This is the left half of a drone winch's body; the right half will follow your joint. Datum: where the loaded rope leaves the capstan, x right, y rearward, z up. The halves meet at x 0.

- Hoist gearbox, outside: face at x −42, axis y 42.5, z 0; 50 mm pilot, four M5 on a 66 mm square.
- Capstan on that axis: 88 mm across, hub to x −29.
- Idler, 60 mm across: its axle ends in a 12 mm journal at y 38, z −77, shoulder at x −22.
- Force sensor above, face z 71: M5 at x −27, y −12 and 42.
- Hook dock below, face z −148: M4 at x −26, y ±26.
- The rope drops through the floor at the datum, in a guide with a 17.6 mm neck.
- Crews thread the rope from the front.

Loads: 785 N on the rope, 112 N m from the brake, about 2 kN on the journal. Rain; 4,000 a year.

The body has to hold two axes true, close out rain and hang from its top. A die-cast A380 shell does all three with 2.6 mm walls. It is open at the joint, so the die needs no core for the hollow.

Where loads enter, bosses grow inward from the side wall:

- Four take the gearbox's M5 screws. On a 46.7 mm radius the brake's 112 N m puts 600 N on each.
- One of 22 mm holds the journal over 10 mm: 2,000 / (12 × 10) = 17 MPa.
- Blocks under the top and over the floor take the sensor's and dock's threads.

The sensor needs a flat seat. The outer walls have 0.6° of draft, which drops a top left as cast by 27 × tan 0.6° = 0.28 mm between the joint and the M5 threads. The sensor would rest on the joint's edge and be bent by its screws. So the top is cast 0.8 mm higher and milled flat at z 71 from the dowel holes. At the side wall the draft takes 42 × tan 0.6° = 0.44 mm of that, which leaves 0.36 mm to mill. The right half's top needs the same.

Six M4 threads and two 4 mm dowels join the halves. The gearbox pilot and the axle bore are located from the dowel holes, so that the right half's bores line up.

A window in the front wall lets fingers reach the grooves. Threads beside it take a removable pane. Half of the rope guide's hole is formed in the floor.

The model, in FreeCAD:

```python
"""Left housing."""

import math
import FreeCAD as App
import Part
from FreeCAD import Vector

DRAFT = 1  # degrees: most inner faces here
PRESS = 0.03  # a dowel's hole is reamed so much under its size
PITCH = {3: 0.5, 4: 0.7, 5: 0.8}
UP = Vector(0, 0, 1)
DOWN = Vector(0, 0, -1)
AFT = Vector(0, 1, 0)
RIGHT = Vector(1, 0, 0)
LEFT = Vector(-1, 0, 0)


def sin(degrees):
    return math.sin(math.radians(degrees))


def cos(degrees):
    return math.cos(math.radians(degrees))


def tan(degrees):
    return math.tan(math.radians(degrees))


def corners(x, y):
    return [(x, y), (-x, y), (-x, -y), (x, -y)]


def rect(x0, x1, y0, y1):
    return [(x0, y0), (x1, y0), (x1, y1), (x0, y1)]


def turned(points, angle):
    return [(p[0] * cos(angle) - p[1] * sin(angle), p[0] * sin(angle) + p[1] * cos(angle), *p[2:]) for p in points]


def moved(points, x, y):
    return [(p[0] + x, p[1] + y, *p[2:]) for p in points]


def inset(points, by):
    """The outline with every side moved inward."""
    ring = list(zip(points[-1:] + points[:-1], points, points[1:] + points[:1]))
    way = math.copysign(1, sum(b[0] * c[1] - c[0] * b[1] for _, b, c in ring))
    out = []
    for a, b, c in ring:
        n, m = (Vector(p[1] - q[1], q[0] - p[0], 0).normalize() * way for p, q in ((b, a), (c, b)))
        shift = (n + m) * (-by / (1 + n.dot(m)))
        out.append((b[0] + shift.x, b[1] + shift.y, *b[2:]))
    return out


def outline(points, x, r=0, by=0):
    """A closed wire of (y, z) points at x, moved inward; outer corners are rounded by r, or by a point's third number."""
    ring = inset(points, by)
    turns = []
    for a, b, c in zip(ring[-1:] + ring[:-1], ring, ring[1:] + ring[:1]):
        corner = Vector(x, b[0], b[1])
        radius = b[2] if len(b) > 2 else r
        if radius == 0:
            turns.append([corner])
            continue
        radius -= by
        u = (Vector(x, a[0], a[1]) - corner).normalize()
        v = (Vector(x, c[0], c[1]) - corner).normalize()
        half = math.degrees(u.getAngle(v)) / 2
        reach = radius / tan(half)
        middle = corner + (u + v).normalize() * (radius / sin(half) - radius)
        turns.append([corner + u * reach, middle, corner + v * reach])
    edges = []
    for turn, after in zip(turns, turns[1:] + turns[:1]):
        if len(turn) == 3:
            edges.append(Part.Arc(*turn).toShape())
        edges.append(Part.LineSegment(turn[-1], after[0]).toShape())
    return Part.Wire(edges)


def prism(points, x0, x1, r=0, draft=DRAFT):
    """An outline drawn out from x0 to x1; it is at full size at x0 and shrinks toward x1."""
    by = abs(x1 - x0) * tan(draft)
    return Part.makeLoft([outline(points, x0, r), outline(points, x1, r, by)], True, True)


def posts(d, x0, x1, spots, draft=DRAFT):
    """Round bosses, d across at x0 and tapering toward x1."""
    height = abs(x1 - x0)
    tip = d / 2 - height * tan(draft)
    along = RIGHT if x1 > x0 else LEFT
    if draft:
        return [Part.makeCone(d / 2, tip, height, Vector(x0, y, z), along) for y, z in spots]
    return [Part.makeCylinder(d / 2, height, Vector(x0, y, z), along) for y, z in spots]


def spin(profile, at, along):
    """A profile of (radius, height) revolved about an axis."""
    points = [Vector(radius, 0, height) for radius, height in profile]
    solid = Part.Face(Part.makePolygon(points + points[:1])).revolve(Vector(0, 0, 0), Vector(0, 0, 1), 360)
    solid.Placement = App.Placement(Vector(*at), App.Rotation(Vector(0, 0, 1), along))
    return solid


def hole(at, along, d, depth, mouth=None):
    """A drilled or reamed hole, with its drill's point."""
    r = d / 2
    mouth = mouth or [(r, -0.5)]
    return spin([(0, -0.5), *mouth, (r, depth), (0, depth + r / tan(59))], at, along)


def tapped(at, along, size, thread):
    d = round(size - PITCH[size] + 0.01, 1)
    mouth = [(size / 2, -0.5), (size / 2, thread), (d / 2, thread)]
    return hole(at, along, d, thread + 4 * PITCH[size], mouth)


STOCK = 0.4  # left on a casting's machined faces
ROPE_D = 5
SENSOR_Y = 15
WINCH_TOP = 71
SENSOR_BOLTS = moved(corners(27, 27), 0, SENSOR_Y)
CAPSTAN_R = 40
CAPSTAN_AT = (CAPSTAN_R + ROPE_D / 2, 0)
HALF_W, HALF_WALL, WINCH_FOOT = 42, 2.6, -148
IDLER_AT = (38, -77)
AXLE_END_D, AXLE_END_L, AXLE_BOSS, AXLE_SEAT = 12, 10, 22, -22
HALF_PLAN = [(-54, WINCH_FOOT), (44, WINCH_FOOT), (95, -40), (95, 36), (62, WINCH_TOP), (-32, WINCH_TOP), (-32, -50, 0), (-54, -83)]
SEAT_STOCK = 0.8  # on the top, which is milled flat for the force sensor; the draft takes 0.44 of it at the side wall
CAST_PLAN = [*HALF_PLAN[:4], (61.2, WINCH_TOP + SEAT_STOCK), (-32, WINCH_TOP + SEAT_STOCK), *HALF_PLAN[6:]]
HALF_BOLTS = [(-27, 66), (90.5, 34), (90.5, -38), (41, -143), (-49, -143), (-28, -52)]
HALF_DOWELS, HALF_DOWEL_D, GEARBOX_PILOT = [(59, 66), (-49, -85)], 4, 50  # both bores are cut from the dowel holes
HALF_CORNERS = (135, 25, -15, -60, -135, 165, 67, 165)  # the way from each bolt and dowel to its corner
GEARBOX_BOLTS, DOCK_SCREWS = moved(corners(33, 33), *CAPSTAN_AT), corners(26, 26)
ROPE_GAP = 9
PANE_Y = -32
PANE_SCREWS = [(-26.5, -39), (-26.5, 46)]


def half_holes():
    holes = [tapped((x, y, WINCH_TOP), DOWN, 5, 12) for x, y in SENSOR_BOLTS if x < 0]
    holes += [tapped((x, y, WINCH_FOOT), UP, 4, 9) for x, y in DOCK_SCREWS if x < 0]
    holes += [tapped((x, PANE_Y, z), AFT, 3, 6) for x, z in PANE_SCREWS]
    holes += [hole((0, y, z), LEFT, HALF_DOWEL_D - PRESS, 7) for y, z in HALF_DOWELS]
    holes += [hole((AXLE_SEAT, *IDLER_AT), LEFT, AXLE_END_D, AXLE_END_L + 1.5)]
    holes += [tapped((0, y, z), LEFT, 4, 12) for y, z in HALF_BOLTS]
    holes += [tapped((-HALF_W, y, z), RIGHT, 5, 12) for y, z in GEARBOX_BOLTS]
    return holes


def half_notches():
    """The front window, and the hole for the rope."""
    return [prism(rect(-40, -28, -42, 54), 0, -22, draft=3),
            prism(rect(-ROPE_GAP, ROPE_GAP, WINCH_FOOT - 2, WINCH_FOOT + 5), 0, -ROPE_GAP, draft=1)]


def half_casting():
    wall = HALF_WALL - HALF_W
    part = prism(CAST_PLAN, 0, -HALF_W, 6, 0.6)
    part = part.cut(prism(inset(HALF_PLAN, HALF_WALL), 0, wall, 4))

    pads = []
    limit = prism(inset(HALF_PLAN, 1), 0, -HALF_W, 5, 0.6)
    r = 4
    for (y, z), toward in zip(HALF_BOLTS + HALF_DOWELS, HALF_CORNERS):
        boss = moved(turned([(-r, -r, r - 0.2), (14, -r), (14, r), (-r, r, r - 0.2)], toward), y, z)
        pads.append(prism(boss, wall - 1, 0, 0, 0.6).common(limit))
    for y in sorted({y for _, y in SENSOR_BOLTS}):
        pads.append(prism(rect(y - 5, y + 5, WINCH_TOP - 18, WINCH_TOP - 1), wall - 1, -21, 2))
    for y in sorted({y for _, y in DOCK_SCREWS}):
        pads.append(prism(rect(y - 4.3, y + 4.3, WINCH_FOOT + 1, WINCH_FOOT + 14), wall - 1, -21, 2))
    for _, z in PANE_SCREWS:
        pads.append(prism(rect(PANE_Y + 1, PANE_Y + 10.5, z - 3.5, z + 3.5), wall - 1, -23, 1))
    for pad in pads:
        part = part.fuse(pad)
    part = part.removeSplitter()

    for notch in half_notches():
        part = part.cut(notch)
    for post in posts(AXLE_BOSS, wall - 1, AXLE_SEAT, [IDLER_AT], 2) + posts(10, wall - 1, 17 - HALF_W, GEARBOX_BOLTS, 2):
        part = part.fuse(post)
    part = part.removeSplitter()

    bores = posts(GEARBOX_PILOT - 2 * STOCK, wall, -HALF_W, [CAPSTAN_AT], 0)
    bores += posts(2.9, 0, -8, HALF_BOLTS)
    bores += posts(AXLE_END_D - 1.5, AXLE_SEAT, AXLE_SEAT - (AXLE_END_L + 5), [IDLER_AT], 2)
    for bore in bores:
        part = part.cut(bore)
    return part


part = half_casting()
r = GEARBOX_PILOT / 2 + 0.02
pilot = [(0, 0), (r + 0.6, 0), (r, 0.6), (r, HALF_WALL + 1), (0, HALF_WALL + 1)]
part = part.cut(spin(pilot, (-HALF_W, *CAPSTAN_AT), RIGHT))
part = part.cut(Part.makeBox(HALF_W + 2, 110, 2, Vector(-HALF_W - 1, -40, WINCH_TOP)))  # the force sensor's seat
for tool in half_holes():
    part = part.cut(tool)

result = part.removeSplitter()
Part.show(result)
```
